This is the outer housing of a small air motor, and the part that the operator grips. It ties a base and a cap together around the motor. Heights in mm from its lower end.

- Base: 33 rim at 0, M30x1 outside thread from 2 to 9, O-ring between 0 and 2.
- Cap: its flange comes to rest at 93.0 when the motor is clamped. M30x1 outside thread from 91 down to 85, O-ring between 91 and 93.
- Both O-rings are 27x1.5 in grooves of 27.7 root diameter.
- The motor is 28.8 in diameter, with two flats 25 across along which exhaust rises.
- Clamping force: 2.5 kN, which must go through the motor. The cap must not land on this part.
- Room: 40 diameter. 400 a year.

The cap must never touch the sleeve, so the sleeve is 92.7 mm long and leaves a 0.3 mm seam.

It is bored and threaded from 304 tube, 33 mm outside to match the base. The 29 mm bore clears the motor by 0.1 mm all round and leaves about 20 mm² over each flat for the exhaust.

Both ends are alike. A plain 30.1 mm mouth, 2 mm deep, seals on the O-ring with 20 percent squeeze, and lies outside the thread, so the sleeve's thread never runs over the cord. Behind it M30x1 runs to 9.5 mm, then a 2 mm relief.

The relief, 30.2 mm in diameter, is the weakest section: 2,500 N on 139 mm² is 18 MPa.

The part in build123d (millimetres):

```python
"""Sleeve."""

from collections import namedtuple
from math import copysign
from build123d import *

Thread = namedtuple("Thread", "d pitch")
Groove = namedtuple("Groove", "mouth_d root_d z0 z1")
M30 = Thread(30, 1)
EDGE = 0.3
RELIEF_W = 2
BODY_D = 33
MOUTH_D = 30.1  # the sleeve's seat for an O-ring at each end
SLEEVE_L = 92.7
SLEEVE_BORE, MOUTH_L, SLEEVE_THREAD_L = 29, 2, 9.5
SLEEVE_RELIEFS = [Groove(SLEEVE_BORE, 30.2, z, z + RELIEF_W) for z in (SLEEVE_THREAD_L, SLEEVE_L - SLEEVE_THREAD_L - RELIEF_W)]
SLEEVE_OUTSIDE = [(BODY_D, 0, 0.15), (BODY_D, SLEEVE_L, 0.15)]
SLEEVE_MOUTH = [(MOUTH_D, 0, EDGE), (MOUTH_D, MOUTH_L), (M30.d, MOUTH_L), (M30.d, SLEEVE_THREAD_L), (SLEEVE_BORE, SLEEVE_THREAD_L)]
SLEEVE_INSIDE = SLEEVE_MOUTH + [(d, SLEEVE_L - z, *edge) for d, z, *edge in reversed(SLEEVE_MOUTH)]


def chamfered(rows, inside=False):
    """A contour's points (diameter, z), with its chamfers drawn out."""
    face = 1 if inside else -1
    path = [(rows[0][0] + face, rows[0][1]), *rows, (rows[-1][0] + face, rows[-1][1])]
    points = []
    for before, (d, z, *edge), after in zip(path, path[1:], path[2:]):
        if not edge:
            points.append((d, z))
            continue
        for other in (before, after):
            if abs(other[1] - z) < 1e-6:
                points.append((d + copysign(2 * edge[0], other[0] - d), z))
            else:
                points.append((d, z + copysign(edge[0], other[1] - z)))
    return points


def half_section(outside, inside=None):
    """The sketch of a turned piece, between its outside and its bore or axis."""
    bore = chamfered(inside, True) if inside else [(0, outside[0][1]), (0, outside[-1][1])]
    with BuildSketch(Plane.XZ) as section:
        Polygon(*[(d / 2, z) for d, z in chamfered(outside) + bore[::-1]], align=None)
    return section.sketch


def groove_sections(*grooves):
    with BuildSketch(Plane.XZ) as section:
        for groove in grooves:
            with Locations((min(groove.mouth_d, groove.root_d) / 2, groove.z0)):
                Rectangle(abs(groove.mouth_d - groove.root_d) / 2, groove.z1 - groove.z0, align=Align.MIN)
    return section.sketch


with BuildPart() as sleeve:
    revolve(half_section(SLEEVE_OUTSIDE, SLEEVE_INSIDE), Axis.Z)
    revolve(groove_sections(*SLEEVE_RELIEFS), Axis.Z, mode=Mode.SUBTRACT)

result = sleeve.part
```
